Under the tail of a 71 g toy quadcopter hangs a rotor close to the floor. This part holds the tail up and shields that rotor. Datum: the rotor's axis at floor level, outward meaning aft. The blades sweep a radius of 41.3 mm between z = 5 and 13 mm, and the hub ends at z = 5.1. Above them is a round pod of 12.3 mm radius with its floor at z = 22.4; a boss of 7.7 mm radius stands down from it. Fixing points in the pod floor lie at 10.2 mm radius, 60° to each side of aft, and take 1.4 mm screws from below. The forward side is taken up by the tail boom. A hard landing puts 2.65 N upward on one point of contact, and the rotor must still clear the floor. Indoor use, hard floors. Quantity: 50,000 a year.

The legs must go round the blades, which makes them long, and any bend in them eats into the hub's 5.1 mm above the floor. For stiffness I use glass-filled nylon, PA6-GF30, injection moulded in one piece.

A collar over ±72° wraps the pod's wall and floor and takes a screw at each fixing point. The legs leave it at ±60°, in line with the screws. They run out above the blades, turn down outside the tips with about 3 mm to spare, and reach the floor 54 mm from the axis. The soles are cut flat.

Each leg is 5 mm deep and 3 mm wide at its root. There 2.65 N × 40 mm = 106 N·mm acts on a section modulus of about 7.4 mm³, which gives 14 N/mm².

An arc of 41 mm radius joins the legs over the blade tips, with a third spoke at its middle. It ties the legs together and covers the blades' tips from above. Alone it would not shield the rotor from the side: the arc's underside is 17 mm above the floor, and between the legs a finger could reach the blades under it. So a second hoop runs outside the tips, of 48 mm radius at z = 11 mm, 2.8 mm deep and 2.4 mm wide, over ±88°. It is joined to both legs and to the third spoke, which runs on down to it and, like the legs, clears the tips by about 3 mm. That leaves 5.5 mm between hoop and tips, and adds about 1.1 g. The hoop fends off a wall or a hand from the side, but it does not keep out every finger: a small one still passes under it, 9.6 mm above the floor, or through the 7.5 mm between hoop and arc, or reaches the blades forward of its ends, beside the boom. And any finger reaches them from above between the spokes, where 26 mm lie open between collar and arc, or from below once the toy is off the floor. The toy's instructions must warn of that.

The part in build123d (millimetres):

```python
"""Tail skid."""

import math
from build123d import *

POD_R = 12.3
TAIL_FLOOR = 22.4
TAIL_HUB_R = 7.7
PILLAR_R, SPOKE_ANGLE = 10.2, 60
SMALL_CLEAR = 1.6
SKID_Z, SKID_R, SKID_TOP, SKID_HALF = 21, 13.8, 26.3, 72
SKID_LEG = [(13, 23.4, 5, 3), (40, 18.6, 4, 3.3), (43, 17.7, 4, 3.3), (45, 16.2, 3.8, 3.3), (55, -1.5, 2.8, 2.6)]
SKID_STAY = [(13, 23.4, 4.2, 2.8), (34, 26, 3.2, 3), (37, 25.4, 3.2, 3.2), (41, 18.3, 2.6, 3), (45, 16.2, 2.6, 2.8), (48, 11, 2.2, 2.6)]
SKID_ARC = (41, 18.3, 2.8, 2.4)
SKID_HOOP, HOOP_HALF = (48, 11, 2.8, 2.4), 88  # outside the blades' tips
PILLARS = [Rot(0, 0, side * SPOKE_ANGLE) * Pos(PILLAR_R, 0) for side in (1, -1)]


def peg(d, z0, z1, draft=0.0):
    """A round post of diameter d at z0, which widens toward z1 by the draft."""
    plane = Plane((0, 0, z0), z_dir=(0, 0, z1 - z0))
    if not draft:
        return Solid.make_cylinder(d / 2, abs(z1 - z0), plane)
    return Solid.make_cone(d / 2, d / 2 + abs(z1 - z0) * math.tan(math.radians(draft)), abs(z1 - z0), plane)


def turned(points, half=180):
    """The profile (radius, height) turned about Z to both sides of +X."""
    with BuildPart() as part:
        with BuildSketch(Plane.XZ.rotated((0, 0, -half))):
            Polygon(*points, align=None)
        revolve(axis=Axis.Z, revolution_arc=2 * half)
    return part.part


def oval(depth, width, plane):
    """The section of a bar, widest at its parting line."""
    w, h = width / 2, depth * 2 / 3
    return plane * Wire([Edge.make_bezier((s * w, 0), (s * 0.92 * w, s * h), (-s * 0.92 * w, s * h), (-s * w, 0)) for s in (1, -1)])


def bar(rows):
    """A cranked bar in the XZ plane."""
    points = [Vector(r, 0, z) for r, z, *_ in rows]
    runs = [(b - a).normalized() for a, b in zip(points, points[1:])]
    normals = [runs[0], *((a + b).normalized() for a, b in zip(runs, runs[1:])), runs[-1]]
    return Solid.make_loft([oval(*row[2:], Plane(p, (0, 1, 0), n)) for row, p, n in zip(rows, points, normals)], ruled=True)


def hoop(radius, z, depth, width, half):
    return Rot(0, 0, -half) * Solid.revolve(Face(oval(depth, width, Plane((radius, 0, z), (1, 0, 0), (0, -1, 0)))), 2 * half, Axis.Z)


waist = SKID_LEG[0][1]
with BuildPart() as skid:
    add(turned([(TAIL_HUB_R + 0.1, SKID_Z), (SKID_R - 0.2, SKID_Z), (SKID_R, waist), (SKID_R - 0.3, SKID_TOP), (POD_R + 0.05, SKID_TOP),
                (POD_R - 0.1, TAIL_FLOOR), (TAIL_HUB_R + 0.1, TAIL_FLOOR)], SKID_HALF))
    with PolarLocations(0, 2, -SPOKE_ANGLE, 4 * SPOKE_ANGLE):
        add(bar(SKID_LEG))
    add([bar(SKID_STAY), hoop(*SKID_ARC, SPOKE_ANGLE), hoop(*SKID_HOOP, HOOP_HALF)])
    split(bisect_by=Plane.XY)
    add(turned([(0, TAIL_FLOOR), (POD_R - 0.12, TAIL_FLOOR), (POD_R + 0.05, SKID_TOP + 1), (0, SKID_TOP + 1)]), mode=Mode.SUBTRACT)
    with Locations(*PILLARS):
        add(peg(SMALL_CLEAR, SKID_Z - 1, TAIL_FLOOR + 1), mode=Mode.SUBTRACT)

result = skid.part
```
